A drill's gearbox is packed with grease and closed by a plate, with four long screws drawing the two together. Something must seal the joint between the machined faces.
- Both faces are a square with bulging sides: 95 mm across the middles, corners at x and y ±40.2 before rounding by 5 mm.
- The gear room inside is 88 mm across, narrowed at the corners by the screws' bosses.
- Screws of 4.2 mm pass at x and y ±36.3.
- Dowels of 4 mm pass at (39.3, 29) and (−39.3, −29).
- It is laid on by hand over the dowels and may be renewed in service.
- 3,000 a year, at very little cost.

The faces are machined flat and only grease has to be kept in, so card 0.5 mm thick is enough. It is stamped with a steel-rule die, a cheap tool that suits 3,000 a year.

The outline follows the two faces. The inner hole is 85 mm, not the room's 88. This lets the card reach 1.5 mm into the room and leaves a web of 5 mm at the middle of each side, where 3.5 mm would tear more easily in the hand.

The screw holes are 4.6 mm, for easy passage. The dowel holes are only 4.1 mm, so the dowels place the gasket and hold it while the plate comes down. The narrowest web, outside each dowel, is about 2.3 mm.

CAD program (FreeCAD, mm):

```python
"""Gasket."""

import FreeCAD as App
import Part
from FreeCAD import Vector


def four(x, y):
    return [(x, y), (-x, y), (-x, -y), (x, -y)]


GASKET_T = 0.5
BAND = (47.5, 40.2, 5)  # a square with bulging sides, by its half widths: side, corner, r
TIE_SCREWS = four(36.3, 36.3)
DOWELS = [(39.3, 29), (-39.3, -29)]
CASING_BORE = 88


def pillow(size, height):
    side, corner, r = size
    a, b, c, d = [Vector(x, y, 0) for x, y in four(corner, corner)]
    arcs = [
        Part.Arc(a, Vector(0, side, 0), b),
        Part.Arc(b, Vector(-side, 0, 0), c),
        Part.Arc(c, Vector(0, -side, 0), d),
        Part.Arc(d, Vector(side, 0, 0), a),
    ]
    wire = Part.Wire([arc.toShape() for arc in arcs])
    solid = Part.Face(wire).extrude(Vector(0, 0, height))
    # the only straight edges are the upright ones at the corners
    corners = [e for e in solid.Edges if isinstance(e.Curve, Part.Line)]
    return solid.makeFillet(r, corners)


def hole(x, y, r):
    return Part.makeCylinder(r, GASKET_T + 2, Vector(x, y, -1))


holes = [hole(0, 0, CASING_BORE / 2 - 1.5)]
holes += [hole(x, y, 2.3) for x, y in TIE_SCREWS]
holes += [hole(x, y, 2.05) for x, y in DOWELS]

gasket = pillow(BAND, GASKET_T).cut(holes)

result = gasket
Part.show(result)
```
